One of three levelling screws under a surveying instrument. Heights are from the base's underside, at mid travel.

- **Below:** a 90° V-groove, 10 mm wide at height 7 and with its floor at 3.6. The screw's end rocks in it by up to 6.8°.
- **Hold-down:** a spring fork, 6.4 mm wide and 1.2 mm thick, underside at 11.5. It presses down with 100 N.
- **Knob:** bore 9.95 mm, 3 mm long, pressed on from above; its underside lies at 15.8.
- **Nut:** brass, M8 x 0.75, from 24.5 to 37. It travels 5 mm each way and must stop there.
- **Upper stop:** a 9 mm washer under an M4 screw, underside at 42.
- **Loads:** 210 N pull at the fork and 33 N sideways in the groove, when the instrument is bumped.
- Rain, mud, -20 to +50 °C.
- 4,500 a year.

The screw must rock at its foot without play, and run smoothly in brass after years of rain. I turn it from stainless 303, which cuts cleanly and doesn't rust in the thread.

The end is 9 mm across with a 4 mm radius, which touches both flanks of the groove. Above it a 45° cone narrows to a 5 mm neck. The fork bears on that cone, so its force both holds the end down and centres it between the prongs.

The neck is the weakest section. It sees 210 / 19.6 = 11 MPa of pull and 33 x 9.5 / 12.3 = 25 MPa of bending, which is little for this steel.

A 12 mm collar carries the knob, and a knurled seat grips it. A plain 10 mm seat is not enough: the press is only 0.05 mm, the ASA knob outgrows the steel by 0.02 mm at +50 °C and creeps besides, so it would slip when turned hard against a stop. So the seat has a straight knurl of 0.6 mm pitch, rolled on the 10 mm blank, which raises it to 10.3 mm: 0.35 mm over the knob's bore, and still 0.33 mm when warm. To slip, the knob would have to shear the plastic between 54 ridges, 0.5 mm wide and 2.5 mm long. That is 68 mm², which at a cautious 10 MPa for warm ASA holds 68 x 10 x 5.15 = 3500 N mm, or 3.5 N m; fingers give a 35 mm knob 1 to 1.5 N m. A relief 0.5 mm long beside the collar lets the knurling wheel run out, and a chamfer at the top leads the knob on. The seat ends at height 19.5, where the nut meets it after 5 mm: that is the lower stop. A 6.8 mm relief lets the threading tool run out. The top face at 42, tapped M4 and 9 mm deep, takes the washer for the other stop.

The part in FreeCAD (millimetres):

```python
"""Footscrew."""

import math
import FreeCAD as App
import Part
from FreeCAD import Vector


def tan(degrees):
    return math.tan(math.radians(degrees))


def polar(radius, degrees):
    return radius * math.cos(math.radians(degrees)), radius * math.sin(math.radians(degrees))


PITCH = {1.6: 0.35, 2: 0.4, 2.5: 0.45, 3: 0.5, 4: 0.7, 5: 0.8}  # metric coarse
FOOTSCREW_R = 56
FOOTSCREW_THREAD = 8
FOOTSCREW_TRAVEL = 5
FOOTSCREW_SEAT, FOOTSCREW_TOP = 7, 42
BALL_D, BALL_NECK, FORK = 9, 5, 6.4
SPRING_PLATE_Z = 12
CRANK_R = 38
CRANK = 1.5
FOOT_KNOB_Z = 15.8
KNURL_D, KNURL_PITCH, KNURL_Z = 10.3, 0.6, FOOT_KNOB_Z + 0.5  # straight, rolled on a 10 mm blank; the relief under it lets the wheel run out
BODY_UNDER = 31.5
NUT_BELOW = 7


def turned(edges):
    """Revolves a closed half section in the XZ plane about z."""
    return Part.Face(Part.Wire(edges)).revolve(Vector(0, 0, 0), Vector(0, 0, 1), 360)


def drill(shape, top, size, depth):
    """Cuts a tapped hole down from the top, to the depth of its thread, with the core hole under it and the drill's point."""
    radius, pitch = size / 2, PITCH[size]
    core, end = radius - pitch / 2, depth + 2 * pitch
    section = [(0, 0), (radius, 0), (radius, depth), (core, depth), (core, end), (0, end + core * tan(31)), (0, 0)]
    return shape.cut(turned(Part.makePolygon([Vector(r, 0, top - z) for r, z in section]).Edges))


FORK_Z = SPRING_PLATE_Z - (FOOTSCREW_R - CRANK_R) * tan(CRANK)
BALL_TOP, NECK_START = [FORK_Z + (FORK - d) / 2 for d in (BALL_D, BALL_NECK)]  # the fork bears on the cone between them, and presses the ball into its seat

hub_top, tip = BODY_UNDER - NUT_BELOW - FOOTSCREW_TRAVEL, FOOTSCREW_SEAT - 2.84
ridges = round(math.pi * KNURL_D / KNURL_PITCH)
knurl = [polar(KNURL_D / 2 + (0.03, -0.3)[k % 2], 180 * k / ridges) for k in range(2 * ridges)]  # its points pass the seat's surface, which leaves the crests blunt

# its ball end rocks in the seat and under the fork as the tribrach tilts
ball_r = 4
flat_r = BALL_D / 2 - ball_r
x, z = polar(ball_r, -45)
ball = Part.Arc(Vector(flat_r, 0, tip), Vector(flat_r + x, 0, tip + ball_r + z), Vector(BALL_D / 2, 0, tip + ball_r)).toShape()
profile = [
    (BALL_D, tip + ball_r), (BALL_D, BALL_TOP), (BALL_NECK, NECK_START), (BALL_NECK, FOOT_KNOB_Z - 1),
    (12, FOOT_KNOB_Z - 1), (12, FOOT_KNOB_Z), (9.6, FOOT_KNOB_Z), (9.6, KNURL_Z), (KNURL_D, KNURL_Z),
    (KNURL_D, hub_top - 0.45), (KNURL_D - 2 * 0.45, hub_top), (6.8, hub_top), (6.8, hub_top + 1.5),
    (FOOTSCREW_THREAD, hub_top + 1.5), (FOOTSCREW_THREAD, FOOTSCREW_TOP - 0.5),
    (FOOTSCREW_THREAD - 2 * 0.5, FOOTSCREW_TOP), (0, FOOTSCREW_TOP), (0, tip), (2 * flat_r, tip),
]  # (diameter, z)
screw = turned([ball] + Part.makePolygon([Vector(d / 2, 0, z) for d, z in profile]).Edges)
screw = screw.rotated(Vector(0, 0, 0), Vector(0, 0, 1), 90 / ridges)  # the seam falls between two crests

# the knurl, which grips the knob
knurl_start, knurl_height = KNURL_Z - 0.2, hub_top - FOOT_KNOB_Z
ridged = Part.Face(Part.makePolygon([Vector(x, y, knurl_start) for x, y in knurl + knurl[:1]])).extrude(Vector(0, 0, knurl_height))
grooves = Part.makeCylinder(KNURL_D / 2 + 1, knurl_height, Vector(0, 0, knurl_start)).cut(ridged)
screw = screw.cut(grooves)

screw = drill(screw, FOOTSCREW_TOP, 4, 9)

result = screw
Part.show(result)
```
